Front half of a robot's shoe. One design fits both feet, and it slides off forward.

Heights are from the sole's underside, lengths from the ankle axis.

- Sole: a 4.76 mm plate, 92 mm wide, reaching 168 mm ahead. On the right foot its underside presses a piano pedal, and the shoe must not touch the pedal first.
- Fixing: an ankle block, 86 mm wide, with M4 threads in both sides, 4 mm ahead and 34 mm high.
- Rear half: meets this one on a plane 6 mm behind the axis.
- Ankle: 52 mm high. A 25.4 mm leg tube rises from it. On the right foot a rod fitting 20 mm wide also rises, 40 mm ahead, while the foot swings 10°.
- The shin cover begins about 126 mm high.
- Indoors, with scuffs from cleaning. Four a year.

The sole has to reach the pedal first, so the shoe's lower edge stops 1.5 mm above the sole's underside.

I sinter the toe in PA12, standing on end, with a 2.5 mm nominal wall, then fill and paint it. The shape draws in toward the sole, by nearly 3 mm a side, and has pads inside, which a forming tool would not release.

It reaches 182 mm ahead, is 110 mm wide at most and 85 mm high, and clears the sole all round. The top is open for the leg and the rod fitting. The body slopes there, so the rim ends in a blunt lip 1.5 mm high instead of a feather edge.

Two pads reach in to the ankle block's sides, 43 mm from the middle. Flat seats at 51 mm leave 8 mm under each M4 head. The rear edge stops 0.3 mm short of the joint plane.

CAD program (CadQuery, mm):

```python
"""Toe."""

import math
import cadquery as cq

CLEAR = {2.5: 2.9, 3: 3.4, 4: 4.5, 5: 5.5, 6: 6.6, 8: 9, 10: 11}
UP = (0, 0, 1)
AFT = (1, 0, 0)
FOOT_SEAM, FOOT_SCREW_Z, ANKLE_HALF = 6, 34, 43
PRINTED = 2.5
SEAM_GAP = 0.3
SEAM_SCREW = 10
SHOE = [(-1, -52, 52, -176, 69, 2.4, -45), (28, -55, 55, -182, 71, 2.4, -45), (54, -54, 54, -168, 71, 2.4, -40), (73, -50, 50, -135, 69, 2.4, -28), (90, -38, 38, -82, 59, 2.4, -9)]
SHOE_HIGH = 85
SHOE_LIP = 1.5  # under the rim of the ankle's opening
UPRIGHT = cq.Plane(origin=(0, 0, 0), xDir=UP, normal=AFT)  # a loft that rises, with its sections' z along x


def sin(degrees):
    return math.sin(math.radians(degrees))


def cos(degrees):
    return math.cos(math.radians(degrees))


def block(x0, x1, y0, y1, z0, z1):
    center = ((x0 + x1) / 2, (y0 + y1) / 2, (z0 + z1) / 2)
    return cq.Workplane("XY", origin=center).box(abs(x1 - x0), abs(y1 - y0), abs(z1 - z0))


def arch(power, count=12):
    """Half a superellipse from (1, 0) over (0, 1) to (-1, 0) at even steps; 2 is an ellipse, 3 is full."""
    fine = [(math.copysign(abs(cos(t)) ** (2 / power), cos(t)), abs(sin(t)) ** (2 / power)) for t in (k * 0.45 for k in range(401))]
    run = [0]
    for a, b in zip(fine, fine[1:]):
        run.append(run[-1] + math.dist(a, b))
    spots = []
    for k in range(1, count):
        s = run[-1] * k / count
        spots.append((sum(r <= s for r in run) - 1, s))
    between = lambda i, t: tuple(a + (b - a) * t for a, b in zip(fine[i], fine[i + 1]))
    return [(1, 0), *(between(i, (s - run[i]) / (run[i + 1] - run[i])) for i, s in spots), (-1, 0)]


def even(rows, count):
    """Rows at even steps, on curves that pass through the given ones and never overshoot them."""
    steps = [math.hypot(b[0] - a[0], max(abs(v - u) for u, v in zip(a[1:5], b[1:5]))) for a, b in zip(rows, rows[1:])]
    rates = [[(v - u) / h for u, v in zip(a, b)] for a, b, h in zip(rows, rows[1:], steps)]
    slopes = [rates[0], *([2 * p * q / (p + q) if p * q > 0 else 0 for p, q in zip(a, b)] for a, b in zip(rates, rates[1:])), rates[-1]]
    out = []
    for i in range(count):
        s, k = i * sum(steps) / (count - 1), 0
        while k < len(steps) - 1 and s > steps[k]:
            s, k = s - steps[k], k + 1
        t, h = s / steps[k], steps[k]
        out.append([(1 + 2 * t) * (1 - t) ** 2 * a + t * (1 - t) ** 2 * h * p + t * t * (3 - 2 * t) * b + t * t * (t - 1) * h * q
                    for a, b, p, q in zip(rows[k], rows[k + 1], slopes[k], slopes[k + 1])])
    return out


def inset(rows, wall):
    """The rows of the room inside a wall: each moves along the normal of the body's outline."""
    out = []
    for k, row in enumerate(rows):
        a, b = rows[max(k - 1, 0)], rows[min(k + 1, len(rows) - 1)]
        slant = math.atan2(b[2] - b[1] + b[4] - b[3] - (a[2] - a[1] + a[4] - a[3]), 4 * (b[0] - a[0]))
        out.append((row[0] + wall * math.sin(slant), *(row[i] + wall * math.cos(slant) * (1 if i % 2 else -1) for i in range(1, 5)), *row[5:]))
    return out


def ring_through(points):
    """A smooth closed wire through evenly spread points."""
    slope = lambda k: ((points[k + 1] - points[k - 1]) * 8 - points[k + 2] + points[k - 2]) * (1 / 12)
    edge = cq.Edge.makeSpline(points, tangents=[slope(0), slope(-1)], periodic=True, parameters=list(range(len(points) + 1)), scale=False)
    return cq.Wire.assembleEdges([edge])


def body(rows, wall=0.0, at=cq.Plane.XY(), count=12):
    """A smooth solid along the plane's x through rows (x, y0, y1, z0, z1, fullness, widest line); with a wall, the room inside it."""
    sections = []
    for x, y0, y1, z0, z1, power, mid in inset(even(rows, count), wall):
        half = arch(power, 10)
        ring = [(u, (z1 - mid) * v) for u, v in half[:-1]] + [(-u, (z0 - mid) * v) for u, v in half[:-1]]
        points = [cq.Vector(x, (y0 + y1 + u * (y1 - y0)) / 2, mid + v) for u, v in ring[15:] + ring[:15]]
        sections.append(ring_through(points).moved(cq.Location(at)))
    return cq.Solid.makeLoft(sections)


WAY = {"front": -1, "back": 1}


def shoe_form(wall=0.0):
    return body(SHOE, wall, UPRIGHT, 9)


SHOE_SEAT = {"front": 51, "back": 49.5}


def spot_face(seat, side, size, depth):
    """A flat seat for a button head in a printed cover, and the screw's hole."""
    head = cq.Workplane("XZ", origin=seat).circle((2 * size + 0.6) / 2).extrude(-side * 12)
    hole = cq.Workplane("XZ", origin=seat).circle(CLEAR[size] / 2).extrude(side * depth)
    return head.union(hole)


half = "front"

x = FOOT_SEAM + WAY[half] * SEAM_SCREW

inside = shoe_form(PRINTED)
level = cq.Face.makePlane(900, 900, cq.Vector(0, 0, SHOE_HIGH), cq.Vector(0, 0, 1))
rim = level.intersect(inside).Faces()[0]
opening = cq.Solid.extrudeLinear(rim.moved(cq.Location((0, 0, -2 * SHOE_LIP))), cq.Vector(0, 0, 4 * SHOE_LIP))

room = cq.Workplane(obj=inside).cut(block(-450, 450, -450, 450, SHOE_HIGH - SHOE_LIP, SHOE_HIGH - SHOE_LIP + 500))
for s in (-1, 1):
    room = room.cut(block(x - 7, x + 7, s * ANKLE_HALF, s * 70, FOOT_SCREW_Z - 7, FOOT_SCREW_Z + 7))

shell = (
    cq.Workplane(obj=shoe_form())
    .intersect(block(FOOT_SEAM + WAY[half] * SEAM_GAP, WAY[half] * 200, -70, 70, 1.5, SHOE_HIGH))
    .cut(room)
    .cut(cq.Workplane(obj=opening))
)
for s in (-1, 1):
    shell = shell.cut(spot_face((x, s * SHOE_SEAT[half], FOOT_SCREW_Z), s, 4, 8))

result = shell
```
